Two of these close the floor-level frame of a stand that carries a 0.95 t palletizing robot, so 600 are needed a year. Each joins the ends of two parallel steel rails for good; the rails are 101.6 mm square in section, their ends are cut at 45°, and their outer faces are 1,131 mm apart. At each corner a leg leans outward by 8° along this piece and presses down with up to 12 kN, which pulls the piece lengthwise with about 2 kN, in a dry, dusty hall.

The piece is a tie between two leaning legs, and it has to meet the rails' mitred ends flush. Square tube of the rails' own 101.6 mm section does that with two saw cuts, and S235 welds without preheating.

The ends are mitred at 45°. The long side is 1,131 mm and the middle line 1,030 mm, so the outside of the frame comes out at the rails' spacing.

The wall is 4.76 mm, which gives about 1,800 mm² of steel. The 2 kN pull asks only about 1 MPa, so strength does not set the wall.

Once the corners are welded the frame is closed. A 6 mm hole at mid-length, through one wall only, lets hot air out while the last seam is made.

The part in CadQuery (millimetres):

```python
"""Table sill."""

import math
import cadquery as cq

TABLE_H = 700

TABLE, TOP_T, TUBE, TUBE_WALL, TUBE_R = 1000, 19.05, 101.6, 4.76, 8
SPLAY = 8
VENT = 6
FOOT_T = 12.7
SKIM = 1.5
TOP_Z = TABLE_H + SKIM - TOP_T
LEG_H = TOP_Z - 2 * TUBE - FOOT_T
SPREAD = LEG_H * math.tan(math.radians(SPLAY))
SILL_L = TABLE + 2 * SPREAD
length = SILL_L - TUBE

bore = (
    cq.Workplane("XY")
    .box(length + 2 * TUBE, TUBE - 2 * TUBE_WALL, TUBE - 2 * TUBE_WALL)
    .edges("|X")
    .fillet(TUBE_R - TUBE_WALL)
)

# 45 degree mitres at both ends, long side on +Y
mitres = (
    cq.Workplane("XY")
    .polyline([
        (-length / 2 - TUBE, TUBE),
        (-length / 2 + TUBE, -TUBE),
        (length / 2 - TUBE, -TUBE),
        (length / 2 + TUBE, TUBE),
    ])
    .close()
    .extrude(TUBE, both=True)
)

vent = (
    cq.Workplane("XY", origin=(0, 0, -TUBE / 2))
    .circle(VENT / 2)
    .extrude(TUBE_WALL + 0.5, both=True)
)

result = (
    cq.Workplane("XY")
    .box(length + 2 * TUBE, TUBE, TUBE)
    .edges("|X")
    .fillet(TUBE_R)
    .cut(bore)
    .intersect(mitres)
    .cut(vent)
)
```
